One cover is needed for the right side of a robot's upper arm, over the elbow's belt drive. Measure x forward and z up from the shoulder joint, and depth outward from the arm's middle plane, in mm.

The arm's joint face is at depth 70. Its outline is four arcs joined by tangents: centre (−25,126) radius 45; (100,186) radius 72, hollow; (0,260) radius 51; (131,152) radius 200. Six M3 threads, 7 deep, are at (−52,99) (1,99) (−62,160) (17,162) (−53,210) (24,205). A sponge gasket is held at 1 mm by rings round the screws.

Behind the cover, two pulleys and their shafts reach at most depth 89.4: one of 26 across at (−27,134), one of 22 at (0,260). The elbow gear's cover, 91 across and also at (0,260), reaches depth 73.8.

Expect knocks from trays, water jets, and a mechanic who takes it off to tension the belt. The cover has to be earthed through its screws. Yearly need: 300.

Knocks and earthing speak for metal, and 300 a year for sand casting: a pattern is cheap, and A356 gives a stiff shell that bonds to the arm through its screws.

The cover follows the arm's outline and domes over to depth 97.5. With a 3.5 mm wall the inside is at 94 in the middle, and still clears the larger pulley's rim by about 3 mm. The side wall passes the gear's cover by only about 1 mm, so any swell of the casting there has to be dressed off. The dome draws in steadily from the joint, by 38 mm at its top, so the pattern leaves the sand without added draft and no edge catches a tray.

The joint face is milled at depth 71, where the rings hold the gasket. Each screw has a boss, 10.5 mm across at its foot and wider above. It freezes after the thin shell, so the foundry has to feed or chill it, or it shrinks porous round the screw.

The heads sit at depth 75 in 6.2 mm counterbores, on 4 mm of metal. An M3 × 10 then has 5 mm of thread in the arm.

CAD program (CadQuery, mm):

```python
"""Right arm cover. The brief's depth runs along -y: the shell is built on the +y side and then mirrored."""

import math
import cadquery as cq

UPPER_ARM = 260  # shoulder joint to elbow joint
COVER_WALL = 3.5
STOCK = 2  # left on cast faces that are machined
GASKET_GAP = 1
CLEAR = {2: 2.4, 2.5: 2.9, 3: 3.4, 4: 4.5, 5: 5.5, 6: 6.6}  # ISO 273 medium
SINK = {3: 6.2, 4: 8, 5: 9.5}  # counterbores
ARM_JOINT = 70
ARM_PANEL = [(-25, 126, 45), (100, 186, -72), (0, UPPER_ARM, 51), (131, 152, 200)]
ARM_CROWN = [(ARM_JOINT, 0.4), (77, 1.5), (85, 6), (91, 13), (95.5, 24), (97.5, 38)]
ARM_SCREWS, ARM_SCREW_SEAT = [(-52, 99), (1, 99), (-62, 160), (17, 162), (-53, 210), (24, 205)], 75


def outline(circles, inset=0, y=0):
    """A side outline at y: arcs on the circles, anticlockwise, joined by their tangents."""
    ring = [(x, z, r - inset) for x, z, r in circles]
    turns = []
    for (x0, z0, r0), (x1, z1, r1) in zip(ring, ring[1:] + ring[:1]):
        gap = math.hypot(x1 - x0, z1 - z0)
        turns.append(math.atan2(z1 - z0, x1 - x0) - math.acos((r0 - r1) / gap))

    def on(k, turn):
        x, z, r = ring[k]
        return x + r * math.cos(turn), z + r * math.sin(turn)

    wire = cq.Workplane("XZ", origin=(0, y, 0)).moveTo(*on(0, turns[-1]))
    for k, (_, _, r) in enumerate(ring):
        start, end = turns[k - 1], turns[k]
        sweep = (end - start) % math.tau if r > 0 else -((start - end) % math.tau)
        if k:
            wire = wire.lineTo(*on(k, start))
        wire = wire.threePointArc(on(k, start + sweep / 2), on(k, end))
    return wire.close().val()


def dome(circles, crown, wall=0):
    """The outline lofted through a crown of (y, inset); with a wall, the room inside it."""
    rows = []
    for k, (y, inset) in enumerate(crown):
        (y0, i0), (y1, i1) = crown[max(k - 1, 0)], crown[min(k + 1, len(crown) - 1)]
        run = math.hypot(y1 - y0, i1 - i0)
        rows.append((y - wall * (i1 - i0) / run, inset + wall * (y1 - y0) / run))
    rows[0] = (crown[0][0] - STOCK - 2 * bool(wall), rows[0][1])
    return cq.Workplane(obj=cq.Solid.makeLoft([outline(circles, inset, y) for y, inset in rows]))


def across(spots, y0, y1, d):
    """Round bars along y through the points (x, z)."""
    return cq.Workplane("XZ", origin=(0, y0, 0)).pushPoints(spots).circle(d / 2).extrude(y0 - y1)


def make_left_arm_cover():
    face = ARM_JOINT + GASKET_GAP

    # Inside of the shell, with a boss for each screw
    room = dome(ARM_PANEL, ARM_CROWN, COVER_WALL)
    for x, z in ARM_SCREWS:
        boss = cq.Solid.makeCone(5, 6.5, 40, cq.Vector(x, ARM_JOINT - 6, z), cq.Vector(0, 1, 0))
        room = room.cut(cq.Workplane(obj=boss))

    # Outside, down to the joint face
    above = cq.Workplane("XY").box(400, 200 - face, 600, centered=False).translate((-200, face, -200))
    cover = dome(ARM_PANEL, ARM_CROWN).intersect(above).cut(room)

    # Screw holes and screw seats
    cover = cover.cut(across(ARM_SCREWS, face - 1, ARM_SCREW_SEAT + 1, CLEAR[3]))
    return cover.cut(across(ARM_SCREWS, ARM_SCREW_SEAT, ARM_CROWN[-1][0], SINK[3]))


def make_right_arm_cover():
    return make_left_arm_cover().mirror("XZ")


result = make_right_arm_cover()
```
